A furnace's control box has a U-shaped shell: a back wall and two side walls in 2 mm sheet. It needs a bottom, through which five cables enter.

Datum: middle of the back wall's outer face. "Out" is away from that face.
- Space to close: 366 between the side walls, and from 2 to 186 out. The folds have an inner radius of 2.
- Cable glands, by thread: M32 at 96 out, 65 to the front; M25 at 70 out, 45 to the rear; M20 at 65 out, 90 to the rear; two M12 at 65 out, 125 and 155 to the rear. Locknuts hold them from inside.
- No other openings, to keep dust out.
- Room up to 35 °C; coated together with the box.
- 60 a year.

The bottom only has to close the shell and hold five glands, so it is a flat plate, 184 x 366, welded in. I use DC01 sheet 2 thick, which welds evenly to a shell of the same gauge and gives the glands a stiff seat.

The two corners at the back are rounded to 2, to lie in the shell's folds. Square corners would foul them and hold the plate off the back wall.

Each gland hole is 0.5 over its thread: 32.5, 25.5, 20.5 and two of 12.5. The glands drop through and their locknuts clamp them, so nothing is tapped in thin sheet. Even the closest pair, the M12s at 30 apart, leaves room to turn the nuts.

Laser cutting makes outline and holes together, with no punches for four sizes of gland hole.

The model, in build123d:

```python
"""Control box floor.

The origin is on the back wall's outer face, midway between the side walls, at the floor's underside.
Out is -x, the rear is +y, and z points up into the box. The places in the constants are the furnace's own.
"""

from build123d import *

BODY_D = 910
SHEET = 2
CAB_X0, CAB_X1 = -696, -510
CAB_Y0, CAB_Y1 = 540, BODY_D
CAB_W = CAB_X1 - CAB_X0
CAB_L = CAB_Y1 - CAB_Y0
CAB_YM = (CAB_Y0 + CAB_Y1) / 2
FLOOR_GLANDS = {"supply": (32, -606, 660), "heater": (25, -580, 770), "control probe": (12, -575, 850), "limiter probe": (12, -575, 880), "door switch": (20, -575, 815)}  # thread, x, y
GLAND_PLAY = 0.5


def make_control_box_top():
    with BuildPart() as end:
        with BuildSketch() as outline:
            with Locations((-SHEET, 0)):
                Rectangle(CAB_W - SHEET, CAB_L - 2 * SHEET, align=(Align.MAX, Align.CENTER))
            fillet(outline.vertices().group_by(Axis.X)[-1], SHEET)
        extrude(amount=SHEET)
    return end.part


with BuildPart() as end:
    add(make_control_box_top())
    for d, x, y in FLOOR_GLANDS.values():
        with Locations((x - CAB_X1, y - CAB_YM)):
            Hole((d + GLAND_PLAY) / 2)

result = end.part
```
